Inside the right wall of a robot's aluminium tub, one piece must stiffen the 2.28 mm sheet round two axles and carry a drive unit and the edge of an electronics tray. From the tub's middle and the ground, the wall's inner face is at 157.7 mm and the front wall's at 247.7 mm; the bearing housings' 50 mm spigots, each with four M6 screws on a 68 mm circle, are at ±180 mm, 130 mm up; and closed M5 nuts stand 10 mm in from the wall at ±20 mm (227 mm up), ±179 mm (247 mm up) and ±232 mm (246 and 270 mm up); the tray's two M4 fixings are 122 mm out, 2 mm ahead of the middle and 100 mm behind it. The 3.1 kg drive hangs from a face 268 mm up by three M6 screws, 30 mm apart and 127 mm out, centred 180 mm ahead of the middle; it slides 12 mm back and 4 mm forward against a belt pull of 1,210 N, and comes out by moving 24 mm inward, when its outermost point is 117 mm out, and then up, while the opposite motor lifts out past this wall from 150 mm behind the middle rearward.

One bent plate can do both jobs: its upright part backs the wall, and its top edge becomes a shelf. I use 4.76 mm 5052, laser-cut and bent once, which welds to the tub. The upright is 440 mm long and has 8.7 mm holes for M6 clinch nuts round each 50.4 mm bore. A 250 x 122 mm window between the axles saves about 0.4 kg and clears the two middle nuts; 11 mm holes clear the next two.

The shelf runs on to the front wall and is welded there, so the belt's pull is not left to the bend alone. That tongue starts 13 mm in from the side wall, because the nut 270 mm up lies at its level. Over the drive the shelf's edge is at 119 mm, 2 mm clear of the unit as it comes out. Elsewhere it reaches in to 113 mm for the tray's two studs. It ends 135 mm behind the middle, short of the opposite motor's way out.

CAD program (FreeCAD, mm):

```python
"""Right doubler. Its shelf is welded to the front wall"""

import FreeCAD as App
import Part
from FreeCAD import Vector
from math import atan, cos, degrees, radians, sin, sqrt

TUB_T = 2.28
FRAME_T, FRAME_R = 4.76, 6
CLEAR = {3: 3.4, 4: 4.5, 5: 5.5, 6: 6.6, 8: 9}  # clearance holes
CLINCH_HOLE = {4: 5.4, 5: 6.4, 6: 8.7}
STUD_D = 4
AXLE_Y, AXLE_Z = 180, 130
SIDES = (1, -1)
TUB_X = 160
TUB_Y = 250
INNER_X = TUB_X - TUB_T
INNER_Y = TUB_Y - TUB_T
DIP_Z = 234
CREST_Y = 268
CREST_Z = 293
FENDER_SLOPE = degrees(atan((CREST_Z - DIP_Z) / CREST_Y))
TABS = ((18, 23, 11.5), (178, 46, 26))  # from the dip, width, and down to the screw
SPIGOT_HOLE = 50.4
HOUSING_PCD = 68
PULLEY_X = 141
PULLEY_L = 28
BELT_X = PULLEY_X - PULLEY_L / 2
MOUNT_SCREWS = (-30, 0, 30)
MOUNT_TRAVEL = (12, 4)
DOUBLER_Y = 220
DOUBLER_FOOT = 95
DOUBLER_WINDOW = (250, 122, 179)
SHELF_Z, SHELF_X, SHELF_END, SHELF_RELIEF = 268, 113, 135, 3  # each shelf stops short of the other side's motor
SEAT_X, SEAT_Y = 119, 124  # and is narrower where its own gearmotor hangs
TRAY_STUD_X = 122
TRAY_STUD_YS = (-2, 100)


def outline(corners, rounds=()):
    """A face of a polygon; rounds lists (number of a square corner, radius)."""
    radii = dict(rounds)
    bends = []
    for k, corner in enumerate(corners):
        radius = radii.get(k, 0)
        before = (corners[k - 1] - corner).normalize()
        after = (corners[(k + 1) % len(corners)] - corner).normalize()
        middle = corner + (before + after) * (radius * (1 - sqrt(0.5)))
        bends.append((corner + before * radius, middle, corner + after * radius))
    edges = []
    for k, (start, middle, end) in enumerate(bends):
        edges.append(Part.LineSegment(bends[k - 1][2], start).toShape())
        if k in radii:
            edges.append(Part.Arc(start, middle, end).toShape())
    return Part.Face(Part.Wire(edges))


def bolt_circle(pcd):
    """Four places on a circle, on the diagonals."""
    return [(pcd / 2 * cos(radians(a)), pcd / 2 * sin(radians(a))) for a in (45, 135, 225, 315)]


def tab_screws():
    """Y and z of the screws in a fender's four tabs."""
    c, s = cos(radians(FENDER_SLOPE)), sin(radians(FENDER_SLOPE))
    return [(e * (along * c + down * s), DIP_Z + along * s - down * c) for along, _, down in TABS for e in SIDES]


def slot(x, y, length, width):
    """A face of a slot along y, with length between the centres of its ends."""
    r, low, high = width / 2, y - length / 2, y + length / 2
    a, b = Vector(x - r, low, SHELF_Z), Vector(x + r, low, SHELF_Z)
    c, d = Vector(x + r, high, SHELF_Z), Vector(x - r, high, SHELF_Z)
    return Part.Face(Part.Wire([
        Part.Arc(a, Vector(x, low - r, SHELF_Z), b).toShape(),
        Part.LineSegment(b, c).toShape(),
        Part.Arc(c, Vector(x, high + r, SHELF_Z), d).toShape(),
        Part.LineSegment(d, a).toShape(),
    ]))


outer = FRAME_R + FRAME_T
top, low = SHELF_Z - FRAME_R, SHELF_Z - FRAME_R - SHELF_RELIEF
wall = -INNER_X
root = wall + outer  # where the shelf leaves the bend
inward, outward = MOUNT_TRAVEL
through_plate = Vector(FRAME_T, 0, 0)
through_shelf = Vector(0, 0, FRAME_T)

plate = [(-DOUBLER_Y, DOUBLER_FOOT), (-DOUBLER_Y, top), (SHELF_END, top), (SHELF_END, low), (DOUBLER_Y, low), (DOUBLER_Y, DOUBLER_FOOT)]
ledge = [(root, -DOUBLER_Y), (root + FRAME_T / 2, -DOUBLER_Y), (root + FRAME_T / 2, -INNER_Y), (-SEAT_X, -INNER_Y),
         (-SEAT_X, -SEAT_Y), (-SHELF_X, -SEAT_Y + SEAT_X - SHELF_X), (-SHELF_X, SHELF_END), (root, SHELF_END)]

web = outline([Vector(wall, y, z) for y, z in plate], [(0, 12), (3, 2), (4, 12), (5, 12)]).extrude(through_plate)
section = outline([Vector(wall, -DOUBLER_Y, top), Vector(wall + FRAME_T, -DOUBLER_Y, top),
                   Vector(wall + FRAME_T, SHELF_END, top), Vector(wall, SHELF_END, top)])
bend = section.revolve(Vector(root, 0, top), Vector(0, 1, 0), 90)
shelf = outline([Vector(x, y, SHELF_Z) for x, y in ledge], [(6, 8)]).extrude(through_shelf)
doubler = web.multiFuse([bend, shelf]).removeSplitter()

# y, z and radius of the round holes in the plate
holes = [(y, z, 5.5) for y, z in tab_screws()[2:]]
for e in SIDES:
    holes.append((e * AXLE_Y, AXLE_Z, SPIGOT_HOLE / 2))
    holes += [(e * AXLE_Y + y, AXLE_Z + z, CLINCH_HOLE[6] / 2) for y, z in bolt_circle(HOUSING_PCD)]
in_plate = [Part.makeCylinder(r, FRAME_T, Vector(wall, y, z), Vector(1, 0, 0)) for y, z, r in holes]

width, height, middle = DOUBLER_WINDOW
window = [(-width / 2, middle - height / 2), (width / 2, middle - height / 2),
          (width / 2, middle + height / 2), (-width / 2, middle + height / 2)]
in_plate.append(outline([Vector(wall, y, z) for y, z in window], [(k, 25) for k in range(4)]).extrude(through_plate))

in_shelf = [slot(-BELT_X, -(AXLE_Y + y + (outward - inward) / 2), inward + outward, CLEAR[6]).extrude(through_shelf)
            for y in MOUNT_SCREWS]
in_shelf += [Part.makeCylinder(STUD_D / 2, FRAME_T, Vector(-TRAY_STUD_X, y, SHELF_Z)) for y in TRAY_STUD_YS]

result = doubler.cut(in_plate + in_shelf).removeSplitter()
Part.show(result)
```
